Inside an awning's roller, this wheel passes the torque of a tubular motor, rated 6 Nm at 17 rpm, to the steel tube around it. The motor's output is a 13 mm square between a 20 mm shoulder and a retaining clip 28.3 mm further on; the tube has eight inside flats, 65.2 mm apart, with corner radii of 13.2 mm, and a groove formed inward, 7.2 mm wide, centred 28.1 mm from the axis and reaching to 24.5 mm. The motor is pushed into the tube with the wheel already on it, past 460 mm of tube, and 4,000 wheels are needed a year.

The wheel fills the tube's section, so the tube's own shape drives it and no fastener is needed. It is moulded in PA6-GF30 and is 28 mm long, which leaves 0.3 mm between shoulder and clip.

Its outside follows the flats with 0.2 mm of play, and a notch sits over the groove. If the groove took all the rated torque, it would see 6/0.028 = 214 N, and more at stall. This bears mostly near the closed face, as the draft widens the notch's play from 0.2 mm there to 0.5 mm at the open end. The square hole is 13.2 mm at the closed face and widens with the draft. A 21 mm square hub leaves nearly 4 mm round it. Ribs of 1.8 mm join the hub to a 2.5 mm rim on a 2.5 mm floor.

The wheel must slide a long way down the tube, so a gate mark on a close-fitting flat would jam. The flat opposite the notch stands back 0.8 mm more, 1 mm from the tube, and the gate goes there. The wall behind it is set back too and stays even.

CAD program (FreeCAD, mm):

```python
"""Drive wheel."""

from math import acos, cos, degrees, radians, sin, tan
import FreeCAD as App
import Part
from FreeCAD import Vector

SLIP = 0.2
ROLLER_D, ROLLER_T, ROLLER_CORNER = 70, 0.8, 14
CORNER_R = ROLLER_D / 2 - ROLLER_CORNER
FLAT_R = CORNER_R * cos(radians(22.5)) + ROLLER_CORNER
GROOVE_D = 5.6
GROOVE_R = FLAT_R - 5.3
CAP_L = 28
PLASTIC_WALL, PLASTIC_DRAFT, PLUG_PLAY = 2.5, 0.7, 0.2
MOTOR_SQUARE = 13
GATE_RELIEF = 0.8  # the drive wheel's gated flat stands back, so that the vestige clears the tube


def arc_points(x, y, z, radius, start, end):
    """Start, middle and end of an arc about (x, y), with its angles in degrees."""
    return [
        Vector(x + radius * cos(radians(a)), y + radius * sin(radians(a)), z)
        for a in (start, (start + end) / 2, end)
    ]


def outline(parts):
    """A closed wire through single points and three-point arcs, joined by straight lines."""
    edges = []
    for part, following in zip(parts, parts[1:] + parts[:1]):
        if len(part) == 3:
            edges.append(Part.Arc(*part).toShape())
        edges.append(Part.makeLine(part[-1], following[0]))
    return Part.Wire(edges)


def rectangle(length, width, z):
    """A rectangle centred on the axis at height z."""
    x, y = length / 2, width / 2
    return Part.makePolygon(
        [Vector(-x, -y, z), Vector(x, -y, z), Vector(x, y, z), Vector(-x, y, z), Vector(-x, -y, z)]
    )


def rounded_square(side, corner, z):
    """A square with rounded corners, centred on the axis at height z."""
    c = side / 2 - corner
    return outline([
        arc_points(c, c, z, corner, 0, 90),
        arc_points(-c, c, z, corner, 90, 180),
        arc_points(-c, -c, z, corner, 180, 270),
        arc_points(c, -c, z, corner, 270, 360),
    ])


def plug_section(z, inset, relief=0):
    """The tube's section with its corners and groove, drawn in by inset."""
    corner = ROLLER_CORNER - ROLLER_T - PLUG_PLAY - inset
    notch = GROOVE_D + 2 * (ROLLER_T + PLUG_PLAY + inset)
    flat = FLAT_R - ROLLER_T - PLUG_PLAY - inset
    # the relieved flat at -y cuts the corners beside it short by this angle
    short = degrees(acos(1 - relief / corner))

    parts = [[Vector(-notch / 2, flat, z)]]
    for start in range(90, 450, 45):
        middle = radians(start + 22.5)
        first = start + short if start == 270 else start
        last = start + 45 - short if start == 225 else start + 45
        parts.append(
            arc_points(CORNER_R * cos(middle), CORNER_R * sin(middle), z, corner, first, last)
        )
    parts.append([Vector(notch / 2, flat, z)])
    parts.append(arc_points(0, GROOVE_R, z, notch / 2, 0, -180))
    return outline(parts)


def drafted(start, start_inset, end, end_inset, relief=0):
    """The plug's section from z = start to z = end, with its sides leaning from one inset to the other."""
    return Part.makeLoft(
        [plug_section(start, start_inset, relief), plug_section(end, end_inset, relief)],
        True,
        True,
    )


def roller_plug(hub_d, floor, relief=0):
    """Fills the tube's section and is keyed by its corners and groove; a rim, ribs and a hub on a floor"""
    depth = CAP_L - floor
    lean = depth * tan(radians(PLASTIC_DRAFT))
    plug = drafted(0, 0, CAP_L, CAP_L * tan(radians(PLASTIC_DRAFT)), relief)
    pockets = drafted(floor, PLASTIC_WALL + lean, CAP_L, PLASTIC_WALL, relief)

    # the hub and the ribs are widest at the floor
    hub = Part.makeLoft(
        [rounded_square(hub_d + 2 * lean, 4 + lean, floor), rounded_square(hub_d, 4, CAP_L)],
        True,
        True,
    )
    pockets = pockets.cut(hub)
    rib = Part.makeLoft(
        [rectangle(ROLLER_D, 1.8 + 2 * lean, floor), rectangle(ROLLER_D, 1.8, CAP_L)],
        True,
        True,
    )
    for angle in (0, 45, 90, 135):
        pockets = pockets.cut(rib.rotated(Vector(0, 0, 0), Vector(0, 0, 1), angle))
    return plug.cut(pockets)


# on the motor's 13 mm square drive
square = MOTOR_SQUARE + SLIP
square_end = square + 2 * CAP_L * tan(radians(PLASTIC_DRAFT))
drive = Part.makeLoft(
    [rectangle(square, square, 0), rectangle(square_end, square_end, CAP_L)], True, True
)
wheel = roller_plug(MOTOR_SQUARE + 8, PLASTIC_WALL, relief=GATE_RELIEF).cut(drive)

result = wheel.removeSplitter()
Part.show(result)
```
